This bracket joins a small humanoid's left arm to its chest, turning on a 20 mm round horn with four M3 threads on a 14 mm circle; 20 a year are needed. From the centre of that horn's outer face (x outward, y back, z up), the chest's 29 mm collar ends at x -1.3, and the arm rolls from 0 to 150 degrees about an axis along y at x 32, z 2.8, driven by another 20 mm horn with its face at y -24 and four tapping-screw holes on 14 mm, which arrives from below. At the back the arm's pivot face is at y 27, an 8.8 mm bush has the underside of its flange at y 34.2, the arm's upper end sweeps 19.4 mm round the roll axis, both horns have M3 centre screws with 5.6 mm heads, and the bracket takes 100 N inward in a fall and 1.6 N m about x.

The arm needs support at both ends of its roll axis, so the bracket is a U seen from above, open at top and bottom. It is printed in PLA, top down, so the layers run unbroken round the U.

The wall on the chest side is 5.5 mm thick and takes the horn 1 mm deep, which centres it. 1.6 N m over four screws at 7 mm radius is 57 N each, about 4 MPa on the 4.5 mm left under them. The wall's face stands 0.3 mm off the collar, so in a fall it soon bears there instead of on the servo.

In the front plate the seat for the arm's horn is a channel 1 mm deep, open downward, because the horn slides in from below. A recess outside leaves 3 mm under the screw heads. The rear plate is 4.8 mm thick, with a reamed 9 mm bore and 0.7 mm of end play under the bush's flange. 6 mm holes let the centre screws through.

The part in OpenSCAD (millimetres):

```openscad
// Left shoulder.
// A fork on the pitch horn, whose face is x = 0; the roll axis lies along y.

$fn = 96;
eps = 0.01;

PLAY = 0.2;  // on each side of a servo or round horn, and across a peg, in a printed seat
LEAD_IN = 0.4;  // chamfers at the mouths of seats
EDGE = 0.8;  // chamfers on outer edges
SPLINE_TOP = 42.9;
HORN_T = 2.5;
HORN_TOP = SPLINE_TOP + HORN_T;
DISC_D = 20;
DISC_PCD = 14;
DISC_HOLES = [for (p = [[1, 0], [0, 1], [-1, 0], [0, -1]]) DISC_PCD / 2 * p];
CLEAR_2_2 = 2.5;
CLEAR_3 = 3.4;
FORK_MID = 15.2;
FORK_OUT = 32.5;
FLANGE_POCKET = 5.2;
END_PLAY = 0.7;  // between a bush's flange and its fork, which the horn alone locates
IDLER_T = 5.6;
BORE_D = 9;
SEAT_DEPTH = 0.8;
BUSH_L = FORK_OUT - FLANGE_POCKET + END_PLAY - FORK_MID - IDLER_T + SEAT_DEPTH;
ROLL_X = 32;
ROLL_Z = 2.8;
ARM_BASE = 21.4;  // the bottoms of the arm's servos
HORN_FACE = ARM_BASE - HORN_TOP;
HORN_WALL = 3;
HORN_SINK = 1;
BACK_WALL = 4.5;
REAR_FACE = ARM_BASE + IDLER_T - SEAT_DEPTH + BUSH_L - END_PLAY;
REAR_PLATE = [REAR_FACE - 4.8, REAR_FACE];
SHOULDER_L = 53;
SHOULDER_TOP = 17.3;
SHOULDER_LOW = -16;
SHOULDER_TIP = -6.5;
SHOULDER_R = 10;
SHOULDER_FRONT = -30;
RECESS = [[15.5, -10.6], [45.5, -5.4], [45.5, 12.4], [15.5, 12.4]];
RECESS_R = [10, 4.5, 4.5, 4.5];
RECESS_BLEND = 1;

// A sketch plane with coordinates (y, z); it faces +x.
module at_x(x) {
    translate([x, 0, 0]) rotate([90, 0, 90]) children();
}

// A sketch plane with coordinates (x, z); it faces -y.
module at_y(y) {
    translate([0, y, 0]) rotate([90, 0, 0]) children();
}

// A rectangle between limits, with rounded corners.
module span(u0, u1, v0, v1, r) {
    offset(r = r) offset(delta = -r)
        translate([u0, v0]) square([u1 - u0, v1 - v0]);
}

function unit(v) = v / norm(v);

// The arc that rounds corner p, between its neighbours a and b in counterclockwise order.
function corner_arc(a, p, b, r, steps = 24) =
    r == 0 ? [p] :
    let (
        u = unit(a - p),
        v = unit(b - p),
        half = acos(u * v) / 2,
        centre = p + unit(u + v) * r / sin(half),
        start = atan2(u[0], -u[1]),
        sweep = 180 - 2 * half
    )
    [for (i = [0 : steps])
        let (t = start + sweep * i / steps)
        centre + r * [cos(t), sin(t)]];

// A convex polygon with a radius for each corner.
module rounded_polygon(points, radii) {
    n = len(points);
    polygon([
        for (i = [0 : n - 1])
            each corner_arc(points[(i + n - 1) % n], points[i], points[(i + 1) % n], radii[i])
    ]);
}

// Holes from z = 0 upwards; mouth: the diameter of a 90 degree countersink.
module holes(points, d, depth, mouth = 0) {
    for (p = points) translate([p[0], p[1], -eps]) {
        cylinder(d = d, h = depth + eps);
        if (mouth > 0)
            cylinder(r1 = mouth / 2 + eps, r2 = d / 2, h = (mouth - d) / 2 + eps);
    }
}

// In an arm bracket: the channel that the round horn slides along to its seat,
// its screw holes, and the bush's bore behind.
module disc_seat(x, z, way) {
    width = DISC_D + 2 * PLAY;
    at_y(HORN_FACE) translate([x, z, 0]) {
        translate([0, 0, -HORN_SINK - eps]) linear_extrude(HORN_SINK + eps) {
            circle(d = width);
            rotate(way) translate([-width / 2, 0]) square([width, 2 * DISC_D]);
        }
        translate([0, 0, 0]) holes(DISC_HOLES, CLEAR_2_2, 8);
        holes([[0, 0]], 6, 8);
    }
    at_y(REAR_PLATE[1])
        holes([[x, z]], BORE_D, REAR_PLATE[1] - REAR_PLATE[0] + eps, BORE_D + 2 * LEAD_IN);
}

module outline() {
    rounded_polygon(
        [[-HORN_SINK, SHOULDER_LOW], [SHOULDER_L, SHOULDER_TIP],
         [SHOULDER_L, SHOULDER_TOP], [-HORN_SINK, SHOULDER_TOP]],
        [0, 2, SHOULDER_R, 0]
    );
}

// The outline from front to rear, with chamfered ends.
module body() {
    width = REAR_PLATE[1] - SHOULDER_FRONT;
    at_y(REAR_PLATE[1]) hull() {
        linear_extrude(width) offset(delta = -EDGE) outline();
        translate([0, 0, EDGE]) linear_extrude(width - 2 * EDGE) outline();
    }
}

// One level of the recess's rounded mouth, at angle a of the blend.
module blend_level(a) {
    translate([0, 0, -RECESS_BLEND * (1 - sin(a))]) linear_extrude(eps)
        offset(delta = RECESS_BLEND * (1 - cos(a))) rounded_polygon(RECESS, RECESS_R);
}

// The recess in the front, with a rounded mouth.
module recess() {
    depth = HORN_FACE - HORN_WALL - SHOULDER_FRONT;
    step = 7.5;
    at_y(SHOULDER_FRONT) {
        translate([0, 0, -depth]) linear_extrude(depth + eps)
            rounded_polygon(RECESS, RECESS_R);
        for (a = [0 : step : 90 - step]) hull() {
            blend_level(a);
            blend_level(a + step);
        }
    }
}

module left_shoulder() {
    difference() {
        body();
        linear_extrude(2 * SHOULDER_L, center = true)
            span(BACK_WALL, 2 * SHOULDER_L, HORN_FACE + HORN_SINK, REAR_PLATE[0], 3);
        recess();
        disc_seat(ROLL_X, ROLL_Z, 180);
        at_x(-HORN_SINK)
            holes([[0, 0]], DISC_D + 2 * PLAY, HORN_SINK, DISC_D + 2 * (PLAY + LEAD_IN));
        at_x(0) {
            holes(DISC_HOLES, CLEAR_3, BACK_WALL + eps);
            holes([[0, 0]], 6, BACK_WALL + eps);
        }
    }
}

left_shoulder();
```
